Computer bays shake and are seldom flat, so a 0.5 kg disk drive hangs in its bay on four of these bushes.

- Bay side: a steel plate 1.5 mm thick, with a 5.2 mm hole that opens to the plate's edge through a 4.4 mm mouth.
- Drive side: a metal core 3.7 mm across and 4.6 mm long stands in the middle of the hole. It is put in after the bush is in the plate. The drive's floor closes its top and a 6 mm washer its bottom.
- The plate lies midway along the core.
- Metal must not touch metal between plate and drive.
- Load on the worst bush: 7 N sideways from a finger on the eject button, and about 1.3 N of weight.
- Air at 5 to 50 °C, no oil.
- 1.2 million a year.

Only something soft can pass a 4.4 mm mouth and then fill a 5.2 mm hole, and the same softness takes up shaking and a warped bay. I choose natural rubber: the air is mild and there is no oil.

The shape is a spool. Its 3.7 mm bore fits the core, its neck is 5.2 mm across and 1.5 mm high to match the plate, and a lip 1.55 mm thick lies above and below. That adds up to 4.6 mm, the core's length, so the screw clamps metal and the rubber is not crushed.

At the neck 0.75 mm of rubber stands between core and plate. The 7 N spread over 5.2 x 1.5 mm is 0.9 MPa, which is modest. The lips are 7.5 mm across, wider than the washer.

It is compression moulded. The groove is an undercut, but the lips stand only 1.15 mm proud and squeeze past the mould, so it needs no side pieces.

The part in FreeCAD (millimetres):

```python
"""Cushion bush."""

import FreeCAD as App
import Part
from FreeCAD import Vector

T = 1.2
RAIL_T = 1.5
BUSH_D, BUSH_GROOVE, BUSH_LIP, SLEEVE_D = 7.5, 5.2, 1.55, 2.5 + T
BUSH_H = 2 * BUSH_LIP + RAIL_T

lower_lip = Part.makeCylinder(BUSH_D / 2, BUSH_LIP)
groove = Part.makeCylinder(BUSH_GROOVE / 2, RAIL_T, Vector(0, 0, BUSH_LIP))
upper_lip = Part.makeCylinder(BUSH_D / 2, BUSH_LIP, Vector(0, 0, BUSH_H - BUSH_LIP))
bore = Part.makeCylinder(SLEEVE_D / 2, BUSH_H)

result = lower_lip.multiFuse([groove, upper_lip]).cut(bore).removeSplitter()
Part.show(result)
```
